Wanted: the top of a period side table that stands between two armchairs in hotel rooms, dry in winter and damp in summer. 200 a year.

- It rests on a frame 368 x 494 mm over the posts. The legs' knees bulge to 195.5 mm and 258.5 mm from the middle, and should stay under the top.
- The chairs leave 480 mm of width. Length may be 620 mm.
- A tray with a 320 x 450 mm base must stand flat on it.
- It carries 250 N at its middle and weighs 3 kg at most, since staff lift the table by it.
- It is held from below by 3.5 mm screws that reach 15 mm into it. From the middle, they sit at 131 mm to either side, each at 0 and 155 mm fore and aft. These six pass through slots that let the top move 1.5 mm either way across its width. A seventh is on the centreline, 205 mm towards the front. An eighth, on the centreline 124 mm towards the front, only fixes the drawer's stop block, which is also glued to the underside.
- The edge should be shaped and moulded in the Queen Anne manner, dark red-brown and polished.

A moulded edge shows what is inside, so a veneered board is out and the top is solid mahogany. Across the grain this moves by up to 0.24% for each 1% of moisture. A swing of 4% either way shifts the wood at the side screws by 131 x 0.0024 x 4 = 1.3 mm, which their slots allow. Three boards with the grain lengthwise are glued into an oversize panel, skimmed flat, then shaped in one piece on a router. The moulding thus runs round unbroken.

The outline is 424 x 560 mm, serpentine with canted corners, and its hollows are wide enough for the cutter. At its narrowest it is 399 mm wide, still outside the knees.

The moulding steps in by 11 and 15 mm, with edge radii of 10, 2 and 2 mm from stock cutters. That leaves a flat field of about 365 x 505 mm for the tray. The lower edge is rounded to 5 mm.

The thickness of 21 mm gives about 4.5 litres of wood, or 2.7 kg. The screws' pilots are 16 mm deep and end 5 mm under the show face.

The part in CadQuery (millimetres):

```python
"""Top. Joined boards with the grain lengthwise; the moulding runs round them unbroken."""

import cadquery as cq

FRAME_L = 494
SETBACK = 2
FACE_Y = FRAME_L / 2 - SETBACK
TOP_T = 21
TOP_END = [(0, 279), (66, 274), (128, 269.5), (185, 280)]  # a quarter of the outline, in tangent arcs
TOP_SIDE = [(211.5, 0), (204, 130), (199.5, 195), (212, 255)]
MOULDING = [(0, 16, 10), (11, 18.5, 2), (15, TOP_T, 2)]  # each step: inset, height, edge radius
UNDER_R = 5
RAIL_W = 60
RAIL_T = 10
STOP_L = 122
STOP_Y = RAIL_W + STOP_L / 2 - FACE_Y
TOP_SCREW = (3.5, 25, 4, 2.5)
TOP_SCREW_X = 131
TOP_SCREW_YS = (-155, 0, 155)
RAIL_SCREW_AT = 40
TOP_PILOTS = [*((way * TOP_SCREW_X, y) for way in (1, -1) for y in TOP_SCREW_YS), (0, RAIL_SCREW_AT - FACE_Y), (0, STOP_Y)]


def pilot_depth(screw, through):
    return screw[1] - through + 1


def top_outline():
    middles = []
    quarter = []
    for points, way, opposite in ((TOP_SIDE, (0, 1), "YZ"), (TOP_END, (1, 0), "XZ")):
        middle, first, *rest = [cq.Vector(*point) for point in points]
        way = cq.Vector(*way)
        # the middle arc runs across the centre line in one piece
        arc = cq.Edge.makeThreePointArc(first - way * (2 * first.dot(way)), middle, first)
        middles += [arc, arc.mirror(opposite)]
        start = first
        for end in rest:
            arc = cq.Edge.makeTangentArc(start, arc.tangentAt(1), end)
            quarter.append(arc)
            start = end
    quarter.append(cq.Edge.makeLine(cq.Vector(*TOP_END[-1]), cq.Vector(*TOP_SIDE[-1])))
    half = quarter + [edge.mirror("YZ") for edge in quarter]
    return cq.Wire.assembleEdges(middles + half + [edge.mirror("XZ") for edge in half])


outline = top_outline()
panel = cq.Workplane("XY")
for inset, height, radius in MOULDING:
    wires = outline.offset2D(-inset) if inset else [outline]
    panel = panel.newObject(wires).toPending().extrude(height)
    panel = panel.faces(">Z").edges().fillet(radius)
panel = panel.faces("<Z").edges().fillet(UNDER_R)

pilots = (
    cq.Workplane("XY")
    .pushPoints(TOP_PILOTS)
    .circle(TOP_SCREW[3] / 2)
    .extrude(pilot_depth(TOP_SCREW, RAIL_T))
)

result = panel.cut(pilots)
```
